We need a short rail that ties two upright posts of a welded stainless cabinet frame, front to rear. The posts' facing sides are flat and 668 mm apart.

Measured from the front post's face, a cross rail 50 mm high butts against this rail's inner side from 28 to 78 mm, at four of its six places. Top and bottom of both must be flush. With the machine on its feet, allow 1 kN downwards from that cross rail. Across, the posts are 80 mm wide with corners rounded to 5 mm, which leaves a flat 70 mm wide. This rail's inner side must be flush with theirs, so its inner 5 mm stand over the rounding.

Both ends are welded all round to the posts, and the frame is then pickled, so no acid may stay trapped under pressure or heat. The rail lies behind skins in a cleanroom. Six go into each machine, 120 a year.

A square tube of 50 × 50 mm in 304 stainless matches the cross rail's height and gives it a flat side to weld to. It is sawn square to 668 mm, with no other preparation. On the inner side the posts' rounding leaves a groove, 0.4 mm wide at the root and 5 mm at the face, which has to be filled with weld. The cross rail's top and bottom meet this rail's own rounding in the same way.

The wall is 3 mm, since nothing is screwed to this rail. Taken as simply supported, 1 kN at 53 mm from one end bends it with 1000 × 53 × 615 / 668 = 49 N m. The section modulus is about 8000 mm³, so the stress is about 6 MPa.

The posts close both ends, so heated air needs a way out during welding. One 3 mm hole does that. It is drilled in the underside, 40 mm from the front end. It doesn't drain the rail: with no second opening to let air in, a hole this small holds liquid back, and acid that got in would stay. So once the last weld on the rail has cooled, the cross rail's included, and before the frame is pickled, the hole is TIG welded shut with filler wire. The rail is then closed all round, and the acid stays outside.

The model, in CadQuery:

```python
"""Rear side rail. y is measured from the cabinet's front, so the front post's face lies at y = 732."""

import cadquery as cq

DEPTH = 1480
TUBE, WALL, TUBE_R = 50, 3, 5
MID_POST_YS = (612, 732)
REAR_POST_YS = (1400, DEPTH)
VENT = 3  # for hot air; welded shut before the frame is pickled


def cross_rail(ys, radius=TUBE_R, wall=WALL):
    """A rail along y with its top on z = 0."""
    length = ys[1] - ys[0]
    middle = cq.Workplane("XY", origin=(0, (ys[0] + ys[1]) / 2, -TUBE / 2))
    outer = middle.box(TUBE, length, TUBE).edges("|Y").fillet(radius)
    inner = middle.box(TUBE - 2 * wall, length, TUBE - 2 * wall).edges("|Y").fillet(radius - wall)
    vent = cq.Workplane("XY", origin=(0, ys[0] + 40, -TUBE)).circle(VENT / 2).extrude(wall)
    return outer.cut(inner).cut(vent)


rail = cross_rail((MID_POST_YS[1], REAR_POST_YS[0]))

result = rail
```
